- Guides a robot gripper's finger so that its pad stays parallel. One works on each side of each finger: four per gripper, 240 a year.
- Datum: the pivot in the gripper's body.
- Second pivot, in the finger: 83.5 mm away. Both are 4 mm unhardened dowel pins, ISO 2338, that turn in body and finger and must not turn in the link.
- Swing: about 34°.
- Sideways the link lies between the finger's cheek and the body's pocket wall, 8.6 mm apart.
- The pocket's roof is 6.5 mm from the body pivot. With the gripper closed, the finger pivot comes within 6.5 mm of the centreline, where the opposite finger's link comes as close.
- Two moving parts share the link's layer: the drive's nut, 6.15 mm from the body pivot with the gripper open, and the finger's knuckle, whose edge comes within 6.4 mm of the link's middle line with the gripper closed.
- Load: up to 75 N of tension at full grip, and sideways bending from a 2 kg object shared by two fingers.

A straight bar with round ends is enough. It is cut by laser from 8 mm aluminium 6061, then drilled and reamed in a jig so that all four have the same pitch. Unequal links would skew the finger.

The ends have 5.5 mm radius, 1 mm inside the limits at roof and centreline, so opposite links pass with 2 mm between them. Nut and knuckle come closer: the link clears them by 0.65 and 0.9 mm, so it must not grow wider. The 8 mm thickness fills the gap but for 0.6 mm.

Tension hardly matters: 75 N over (11 − 4) × 8 = 56 mm² is 1.3 MPa. The thickness serves the sideways load. The holes are reamed to 3.98 mm, so the pins press in, and two links with their two pins form a stiff frame. Tumbling and black anodising finish it. The holes are plugged for the anodising, as a film of 10 µm would narrow them by 0.01 mm and tighten the press by half.

The part in FreeCAD (millimetres):

```python
"""Finger link."""

import math

import FreeCAD as App
import Part
from FreeCAD import Vector

LINK = (44, -71)
LINK_T = 8
BAR_W = 11
PIN_D = 4

LINK_LENGTH = math.hypot(*LINK)

r = BAR_W / 2
outline = Part.Wire([
    Part.LineSegment(Vector(0, -r, 0), Vector(LINK_LENGTH, -r, 0)).toShape(),
    Part.Arc(Vector(LINK_LENGTH, -r, 0), Vector(LINK_LENGTH + r, 0, 0), Vector(LINK_LENGTH, r, 0)).toShape(),
    Part.LineSegment(Vector(LINK_LENGTH, r, 0), Vector(0, r, 0)).toShape(),
    Part.Arc(Vector(0, r, 0), Vector(-r, 0, 0), Vector(0, -r, 0)).toShape(),
])
piece = Part.Face(outline).extrude(Vector(0, 0, LINK_T))

# Reamed pin holes
for x in (0, LINK_LENGTH):
    piece = piece.cut(Part.makeCylinder((PIN_D - 0.02) / 2, LINK_T + 2, Vector(x, 0, -1)))

result = piece
Part.show(result)
```
